- Links a solenoid's plunger to a pair of scissor jaws that grip hot glass. Distances run forward from the plunger's end face, with the jaws shut.
- Plunger: M3 thread, 7.5 mm deep; the plunger is free to turn.
- The rod passes a tube of 4.4 mm bore and a nose of 4.2 mm bore.
- A 2 mm pin, 7 mm long, must sit across the rod at 87 and run in slots in both jaws. There the jaws lie 4.2 mm apart; from 90.5 on they close up.
- Stroke 4 mm: pulled back with up to 7 N to open, pushed forward by a 3 N spring to shut.
- Jaws reach about 120 °C. One stroke every 5 s.
- 20 a year.

Seven newtons is next to nothing for a steel rod: even the 2.2 mm neck behind the thread sees under 2 MPa. The room decides the diameter. At 4 mm the rod is guided by the nose with 0.1 mm to spare all round, and it fits between the jaws in the same way.

It is cut from 303 bright bar, 95.5 mm long, which stands the heat and needs no coating. The rear 6 mm are turned down and threaded M3, with a relief so that the shoulder seats on the plunger.

The cross hole at 87 is reamed to 1.98 mm, so the 2 mm pin is pressed in. The rod ends 2.5 mm past it, 1 mm short of where the jaws close up. As the plunger turns freely, the hole needs no fixed angle to the thread.

CAD program (build123d, mm):

```python
"""Pull rod. z runs forward, and the plunger's end face is at z = 20."""

from build123d import *

PITCH_R = 70
COLUMN_Y = -200
JAW_REACH = -PITCH_R - COLUMN_Y
JAW_ARM = 16
JAW_TAIL = 7
JAW_PIVOT = JAW_REACH - JAW_ARM
PLUNGER_END = 20
TIGHT = 0.02  # off the hole for a dowel pin
X = Vector(1, 0, 0)
DOWN = (Align.CENTER, Align.CENTER, Align.MAX)
CUT = Mode.SUBTRACT


def section(corners):
    """A half section through the Z axis from (radius, z) corners."""
    with BuildSketch(Plane.XZ) as half:
        with BuildLine():
            Polyline(*corners, close=True)
        make_face()
    return half.sketch


def turned(start, *steps, edge=0.5):
    """A stepped round body along Z: each step is (diameter, the z where it ends). Outer corners are chamfered."""
    corners, z0 = [(0, start)], start
    for k, (d, z1) in enumerate(steps):
        before, after = steps[k - 1][0] if k else 0, steps[k + 1][0] if k + 1 < len(steps) else 0
        low, high = (min(edge, (d - other) / 5) if d - other > 0.9 else 0 for other in (before, after))
        corners += [(d / 2 - low, z0), (d / 2, z0 + low)] if low else [(d / 2, z0)]
        corners += [(d / 2, z1 - high), (d / 2 - high, z1)] if high else [(d / 2, z1)]
        z0 = z1
    revolve(section([*corners, (0, z0)]), Axis.Z)


def groove(d0, d1, z, width):
    revolve(section([(d0 / 2, z), (d1 / 2, z), (d1 / 2, z + width), (d0 / 2, z + width)]), Axis.Z, mode=CUT)


def holes(spots, out, d, depth, lead=0, point=False):
    """Holes that enter at the spots, in a face that looks along out."""
    with Locations(*[Plane(spot, z_dir=out) for spot in spots]):
        Cylinder(d / 2, depth, align=DOWN, mode=CUT)
        if lead:
            Cone(d / 2, d / 2 + lead, lead, align=DOWN, mode=CUT)
        if point:
            with Locations((0, 0, -depth)):
                Cone(0, d / 2, 0.3 * d, align=DOWN, mode=CUT)


with BuildPart() as pull:
    turned(PLUNGER_END - 6, (3, PLUNGER_END), (4, JAW_PIVOT - JAW_TAIL + 2.5), edge=0.3)
    groove(2.2, 3.1, PLUNGER_END - 1.1, 1.1)  # thread relief
    holes([(2, 0, JAW_PIVOT - JAW_TAIL)], X, 2 - TIGHT, 4)

result = pull.part
```
